We need the front end of a small outdoor robot's hull. It closes the hull against rain and carries the front edge of the lid. Datum: the deck's top, on the line where the hull's top flanges end.

The hull is 256 mm wide and 56 mm deep, in 1.5 mm aluminium sheet. Its side walls end 2.9 mm ahead of the datum near the top and 4.2 mm behind it at the floor, a lean of 8 degrees; their upper corners are rounded to about 3 mm. The top flanges leave 206 mm between them.

The lid's gasket presses on the deck from 20 to 34.5 mm behind the datum. Three M2.5 lid screws come down 26.5 mm behind it, in the middle and 76 mm to each side.

A camera recess, 90 x 32 mm inside, sits behind the front face, centred 29.9 mm below the deck. All joints must be watertight. 100 a year.

One bent sheet can be both the sloped face and the front strip of deck, so no joint runs across the top edge between the flanges, where water lies. Only the flanges' own ends, 25 mm at each side, are welded to it there. I use 1.5 mm sheet like the hull's, so that the welds join equal thicknesses, in 6061-T4, which takes the 3 mm inside bend that the walls' rounded corners ask for.

The face leans 8 degrees and is 256 mm wide, covering the walls' ends. The deck strip is only 205.6 mm wide, which leaves a 0.2 mm seam to each top flange. It reaches 34.5 mm back, flush with the gasket's inner edge, so the foam is supported over its full width.

Three 4.2 mm holes take clinch nuts for the lid screws, because 1.5 mm of aluminium is too thin for a lasting M2.5 thread.

The camera window is 89 x 31 mm, 0.5 mm smaller all round than the recess, which gives the weld an edge to run along. Its corners have a 2 mm radius. Window, holes and outline are cut flat by laser, but with the deck strip left 256 mm wide, and the sheet is then bent once. The strip's outer 25.2 mm at each side are cut off only after that, back to where the bend begins: without them the bend would have no leg there to rest on the press brake's die, and would stay unformed.

The part in FreeCAD (millimetres):

```python
"""Front panel."""

from math import cos, radians, sin
import FreeCAD as App
import Part
from FreeCAD import Vector

SIDES = (-1, 1)  # right, left
CLINCH_HOLE = {2.5: 4.2, 3: 4.2, 4: 5.4}
SHEET = 1.5
BEND_R = 3
LEAN = 8
OUTER_R = BEND_R + SHEET
HULL_Y = 128
HULL_X = (-26, 336)
OPENING_Y = 103
FACE_L = 51.3
LID_X = 148
LID_END = 161.5
LID_END_PITCH = 76
LID_BORDER = 8
PANEL_NUT = (LID_X - LID_END - HULL_X[0], HULL_X[1] - LID_X - LID_END)
SEAM, WINDOW_R = 0.2, 2
RECESS = (90, 32, 24)
RECESS_V = -25
FACE = App.Placement(
    Vector(OUTER_R * cos(radians(LEAN)), 0, -OUTER_R * (1 + sin(radians(LEAN)))),
    App.Rotation(
        Vector(0, 1, 0),
        Vector(sin(radians(LEAN)), 0, cos(radians(LEAN))),
        Vector(cos(radians(LEAN)), 0, -sin(radians(LEAN))),
        "ZXY",
    ),
)


def drill(d, depth, point):
    """A flat-bottomed hole down from the point."""
    return Part.makeCylinder(d / 2, depth, point, Vector(0, 0, -1))


def bend_point(radius, angle):
    """A point of the bend, at an angle from the vertical."""
    a = radians(angle)
    return Vector(radius * sin(a), 0, radius * cos(a) - OUTER_R)


def bent_strip(ledge):
    """The section of bent sheet."""
    turn = 90 + LEAN
    outer = [bend_point(OUTER_R, a) for a in (0, turn / 2, turn)]
    inner = [bend_point(BEND_R, a) for a in (turn, turn / 2, 0)]
    back_top, back_bottom = Vector(-ledge, 0, 0), Vector(-ledge, 0, -SHEET)
    foot_outer = FACE.multVec(Vector(0, -FACE_L, 0))
    foot_inner = FACE.multVec(Vector(0, -FACE_L, -SHEET))
    edges = [
        Part.LineSegment(back_top, outer[0]).toShape(),
        Part.Arc(*outer).toShape(),
        Part.LineSegment(outer[2], foot_outer).toShape(),
        Part.LineSegment(foot_outer, foot_inner).toShape(),
        Part.LineSegment(foot_inner, inner[0]).toShape(),
        Part.Arc(*inner).toShape(),
        Part.LineSegment(inner[2], back_bottom).toShape(),
        Part.LineSegment(back_bottom, back_top).toShape(),
    ]
    return Part.Face(Part.Wire(edges))


def recess_window():
    width, height = RECESS[0] - 1, RECESS[1] - 1
    window = Part.makeBox(width, height, 3 * SHEET, Vector(-width / 2, RECESS_V - height / 2, -2 * SHEET))
    corners = [e for e in window.Edges if e.BoundBox.ZLength > 2 * SHEET]
    window = window.makeFillet(WINDOW_R, corners)
    return window.transformed(FACE.toMatrix())


nut = PANEL_NUT[1]
ledge = nut + LID_BORDER

section = bent_strip(ledge).translated(Vector(0, -HULL_Y, 0))
panel = section.extrude(Vector(0, 2 * HULL_Y, 0))

cuts = []
for s in SIDES:
    y = s * (OPENING_Y - SEAM + HULL_Y / 2)
    cuts.append(Part.makeBox(ledge, HULL_Y, SHEET, Vector(-ledge, y - HULL_Y / 2, -SHEET)))
for i in (-1, 0, 1):
    cuts.append(drill(CLINCH_HOLE[2.5], SHEET, Vector(-nut, i * LID_END_PITCH, 0)))
cuts.append(recess_window())

result = panel.cut(cuts).removeSplitter()
Part.show(result)
```
